- Short pull rod between a sliding yoke and the lever of a gripper finger.
- Two parallel hardened pins, 3 mm across, 13 mm apart. The rod turns on both, through 4° on the lower and 44° on the upper.
- Pull: 377 N at full grip, millions of times, with little grease; rarely 754 N, when one finger alone takes the load.
- At both ends it runs in a slot 4.4 mm wide.
- Around the lower pin there is room to a radius of 3.2 mm.
- A round nut stands beside it: 9.2 mm up from the lower pin, the nut's edge comes within 2.7 mm of the line between the pins.
- 800 a year.

A straight bar as wide as its eyes would hit the nut: half of 6 mm is 3, and only 2.7 mm are free. So the eyes are 6 mm across and the rod between them narrows to 4 mm, which passes the nut with about 0.7 mm to spare. Radii of 3.5 mm join the two.

The rod turns directly on hardened pins, so it is phosphor bronze and needs no bushes. At 4 mm thick it has 0.2 mm of play on each side in its slots. The weakest section is beside the bore: (6 - 3.03) x 4 mm, less the chamfers, is 11.5 mm², and 754 / 11.5 = 66 MPa at worst. Between the bore's chamfers, pressure on the pin at full grip is 377 / (3 x 3.4) = 37 MPa.

It is milled from flat, with both 3.03 mm bores reamed in one set-up, since their distance sets how evenly the two fingers close.

The model, in build123d:

```python
"""Coupler."""

from collections import namedtuple
from build123d import *

LEAD_IN = 0.3  # chamfer of outer edges and hole mouths
CORNER_R = 3.5  # milled inside corners
COUPLER_L, COUPLER_W, COUPLER_WAIST, COUPLER_T, COUPLER_PIN_D = 13, 6, 4, 4, 3
SCREW_D = 8
LEAD = 1.5
PITCH = {2: 0.4, 2.5: 0.45, 3: 0.5, 4: 0.7, 5: 0.8, 6: 1, SCREW_D: LEAD}
DRILL_POINT = 0.3  # height of a 118 degree point, in diameters
BACK = (0, 1, 0)
Holes = namedtuple("Holes", "kind d depth at way through mouth", defaults=(False, LEAD_IN))
COUPLER_BORES = Holes("ream", COUPLER_PIN_D + 0.03, COUPLER_T, [(0, -COUPLER_T / 2, z) for z in (0, COUPLER_L)], BACK, True)


def pilot(holes):
    """Size and full depth of the drill that goes ahead of a tap or reamer."""
    if holes.kind == "tap":
        pitch = PITCH[holes.d]
        return round(holes.d - pitch, 2), holes.depth + (1.6 if holes.mouth == 0 else 3) * pitch
    if holes.kind == "ream":
        return round(holes.d - 0.2, 1), holes.depth + 0.6
    return holes.d, holes.depth


def far_mouths(holes):
    """The same through holes, seen from their other end."""
    way = Vector(holes.way)
    return holes._replace(at=[tuple(Vector(p) + way * holes.depth) for p in holes.at], way=tuple(-way))


def drill(*sets):
    """Hole feature: cuts each set of holes, with mouth chamfer and drill point, from the part being built."""
    for holes in sets:
        r, (core, deep) = holes.d / 2, pilot(holes)
        section = [(0, 0), (r + holes.mouth, 0), (r, holes.mouth), (r, holes.depth)]
        if holes.through or holes.kind == "flat":
            section += [(0, holes.depth)]
        else:
            section += [(core / 2, holes.depth), (core / 2, deep), (0, deep + DRILL_POINT * core)]
        for mouth in holes.at:
            revolve(Plane(mouth, z_dir=holes.way) * half_section(section), Axis(mouth, holes.way), mode=Mode.SUBTRACT)


def half_section(points):
    """A turned section through (radius, z) points."""
    with BuildSketch(Plane.XZ) as sketch:
        Polygon(*dict.fromkeys(points), align=None)
    return sketch.sketch


def coupler_outline():
    with BuildSketch(Plane.XZ) as sketch:
        Rectangle(COUPLER_WAIST, COUPLER_L, align=(Align.CENTER, Align.MIN))
        with Locations((0, 0), (0, COUPLER_L)):
            Circle(COUPLER_W / 2)
        fillet([v for v in sketch.vertices() if abs(abs(v.X) - COUPLER_WAIST / 2) < 0.01], CORNER_R)
    return sketch.sketch


with BuildPart() as coupler:
    extrude(coupler_outline(), COUPLER_T / 2, both=True)
    chamfer(coupler.faces().filter_by(Axis.Y).edges(), LEAD_IN)
    drill(COUPLER_BORES, far_mouths(COUPLER_BORES))

result = coupler.part
```
